The port flank of a small solar catamaran needs a cover between deck and roof, 50 a year, which leans inward by 4 degrees and carries only wind and a hand's push. With y measured aft from midships and heights up the slope from its lower edge just above the deck, M5 threads in three posts lie at y = -385, 95 and 575 and heights of 76 and 136 mm, up to 2 mm out of place; the stern panel, 1.5 mm thick, has its aft face at y = 645 and takes two M5 screws 23 mm inboard, at heights of 50 and 180 mm. The top lies 236 mm above the lower edge, where a riveted trim strip 35 mm wide is to be carried, hoisting bolts of M8 pass at y = -385 and 575, 24 mm inboard of the top edge, and the roof's edge runs 48 mm inboard of it. Round the bow a band of 1.5 mm sheet, 85 mm wide and bent to 205 mm outside radius, is to be welded to the cover's inner face; its top lies at a height of 218 mm.

A thin cover gets its stiffness from its edges. I laser-cut it from 1.5 mm 5052-H32 and fold two flanges of 36 mm: one along the top for the strip, one at the stern for the stern panel.

The top flange is folded 4 degrees off square, so it lies level when the side leans. It ends 12 mm short of the roof, which can lift out past it. It has four rivet holes of 4.1 mm, and two of 12 mm that let the hoisting bolts through without loading the sheet. The aft flange has 6.4 mm holes for pressed-in M5 nuts, since 1.5 mm is too thin for a thread.

The six holes at the posts are 9 mm, which gives an M5 screw 2 mm each way under a large washer. The upper bow corner is rounded to 205 mm for the welded band, which stiffens the bow end where there is no flange. Bare, the sheet would reach about 230 MPa there under a push of 100 N at the tip, and yield; so the band must be on before the cover is used. A grid of 10 mm holes at 60 mm pitch covers the fore half; its lowest row runs on aft and lets out water that comes over the deck. These holes begin 11 mm above the lower edge, so the last of the water runs out under that edge.

The part in OpenSCAD (millimetres):

```openscad
// Port side.

$fn = 96;

PANEL_HOLE = 9;  // M5 under a large washer: it takes up 2 mm of a welded frame's scatter each way
SIDE_Z = 289;
SIDE_L = 1290;
TOP_Z = 525;
SIDE_LEAN = 4;
SKIN_T = 1.5;  // thickness
SKIN_R = 4;
NOSE_R = 205;
NOSE_Z = 13;
TOP_FLANGE_W = 36;
TOP_FLANGE_Y = -460;
GRID = 60;
GRID_Y = -625;
GRID_Z = 16;
GRID_COLUMNS = 11;
GRID_ROWS = 4;
GRID_D = 10;
DRAINS = 21;
NOSE_HOLE_R = 185;  // the first hole of each row follows the nose
NOSE_HOLE_STEP = 21;
NOSE_HOLES = 4;
AFT_FLANGE_W = 36;
AFT_FLANGE_Z = [5, 228];
AFT_NUT_X = 23;
AFT_NUT_ZS = [50, 180];
CLINCH_HOLE = 6.4;  // for an M5 self-clinching nut
RIVET_INSET = 24;
RIVET_YS = [-245, 5, 255, 505];
RIVET_HOLE = 4.1;
SIDE_H = (TOP_Z - SIDE_Z) / cos(SIDE_LEAN);
NOSE_Y = NOSE_R - SIDE_L / 2;
STERN_Y = SIDE_L / 2;
WEB_END_Y = STERN_Y - 2 * SKIN_T - SKIN_R;
SIDE_SCREW_ZS = [GRID_Z + GRID, GRID_Z + 2 * GRID];
KNEE = SKIN_T / 2 * tan(45 - SIDE_LEAN / 2);
SIDE_FOLD = [
    [-SKIN_T / 2, 0],
    [-SKIN_T / 2, SIDE_H - KNEE],
    [-SKIN_T / 2 - (TOP_FLANGE_W - KNEE) * cos(SIDE_LEAN),
     SIDE_H - KNEE + (TOP_FLANGE_W - KNEE) * sin(SIDE_LEAN)]
];
AFT_FOLD = [
    [-SKIN_T / 2, 0],
    [-SKIN_T / 2, STERN_Y - 1.5 * SKIN_T],
    [-AFT_FLANGE_W, STERN_Y - 1.5 * SKIN_T]
];
FORE_Y = -385;
MID_Y = 95;
AFT_Y = 575;
BEAM_YS = [FORE_Y, MID_Y, AFT_Y];
HOIST_HOLE = 12;
HOIST_YS = [FORE_Y, AFT_Y];
BEND_STEPS = 24;
eps = 0.01;

function heading(v) = atan2(v.y, v.x);
function right_of(angle) = [sin(angle), -cos(angle)];

// The section of a sheet with one bend to the left, from the three corners of its middle line and its inside radius.
module folded(line, thickness, radius) {
    start = heading(line[1] - line[0]);
    end = heading(line[2] - line[1]);
    turn = end - start;
    r = radius + thickness / 2;
    centre = line[1] - r * tan(turn / 2) * [cos(start), sin(start)] - r * right_of(start);
    polygon(concat(
        [line[0] + thickness / 2 * right_of(start)],
        [for (i = [0:BEND_STEPS]) centre + (radius + thickness) * right_of(start + turn * i / BEND_STEPS)],
        [line[2] + thickness / 2 * right_of(end), line[2] - thickness / 2 * right_of(end)],
        [for (i = [0:BEND_STEPS]) centre + radius * right_of(end - turn * i / BEND_STEPS)],
        [line[0] - thickness / 2 * right_of(start)]
    ));
}

// The flat of a side plate, below its bends, as y and z.
module side_web() {
    hull() {
        intersection() {
            translate([NOSE_Y, NOSE_Z]) circle(NOSE_R, $fn = 360);
            translate([-SIDE_L / 2, 0]) square([NOSE_R, NOSE_Z + NOSE_R]);
        }
        translate([-SIDE_L / 2, 0]) square([SIDE_L / 2 + WEB_END_Y, NOSE_Z]);
        translate([NOSE_Y, 0]) square([WEB_END_Y - NOSE_Y, NOSE_Z + NOSE_R]);
    }
    translate([TOP_FLANGE_Y, 0]) square([WEB_END_Y - TOP_FLANGE_Y, AFT_FLANGE_Z[1]]);
}

// The grid of holes in a side plate's fore half, whose lowest row runs on aft, and the holes for its screws.
module side_holes() {
    grid = [for (j = [0:GRID_ROWS - 1])
                for (i = [0:(j > 0 ? GRID_COLUMNS : DRAINS) - 1])
                    [GRID_Y + i * GRID, GRID_Z + j * GRID]];
    screws = [for (y = BEAM_YS) for (z = SIDE_SCREW_ZS) [y, z]];
    for (p = grid)
        if (len([for (s = screws) if (s == p) s]) == 0
            && (p[0] > NOSE_Y - GRID / 2 || norm(p - [NOSE_Y, NOSE_Z]) < NOSE_HOLE_R - GRID / 2))
            translate(p) circle(d = GRID_D);
    for (i = [0:NOSE_HOLES - 1])
        translate([NOSE_Y, GRID_Z] + NOSE_HOLE_R * [cos(180 - i * NOSE_HOLE_STEP), sin(180 - i * NOSE_HOLE_STEP)])
            circle(d = GRID_D);
    for (p = screws)
        translate(p) circle(d = PANEL_HOLE);
}

// Places its children on the top flange.
module on_top() {
    translate([0, 0, SIDE_H]) rotate([0, SIDE_LEAN, 0]) children();
}

module port_side() {
    difference() {
        union() {
            translate([-SKIN_T, 0, 0]) rotate([90, 0, 90])
                linear_extrude(SKIN_T) side_web();
            translate([0, WEB_END_Y, 0]) rotate([90, 0, 0])
                linear_extrude(WEB_END_Y - TOP_FLANGE_Y) folded(SIDE_FOLD, SKIN_T, SKIN_R);
            // the top flange runs on over the corner
            on_top() translate([-TOP_FLANGE_W, WEB_END_Y - eps, -SKIN_T])
                cube([TOP_FLANGE_W - 2 * SKIN_R, STERN_Y - WEB_END_Y + eps, SKIN_T]);
            translate([0, 0, AFT_FLANGE_Z[0]])
                linear_extrude(AFT_FLANGE_Z[1] - AFT_FLANGE_Z[0]) folded(AFT_FOLD, SKIN_T, SKIN_R);
        }
        translate([-SKIN_T - eps, 0, 0]) rotate([90, 0, 90])
            linear_extrude(SKIN_T + 2 * eps) side_holes();
        on_top() {
            for (y = RIVET_YS)
                translate([-RIVET_INSET, y, -2 * SKIN_T]) cylinder(d = RIVET_HOLE, h = 2 * SKIN_T + eps);
            for (y = HOIST_YS)
                translate([-RIVET_INSET, y, -2 * SKIN_T]) cylinder(d = HOIST_HOLE, h = 2 * SKIN_T + eps);
        }
        for (z = AFT_NUT_ZS)
            translate([-AFT_NUT_X, WEB_END_Y, z]) rotate([-90, 0, 0])
                cylinder(d = CLINCH_HOLE, h = STERN_Y - WEB_END_Y);
    }
}

port_side();
```
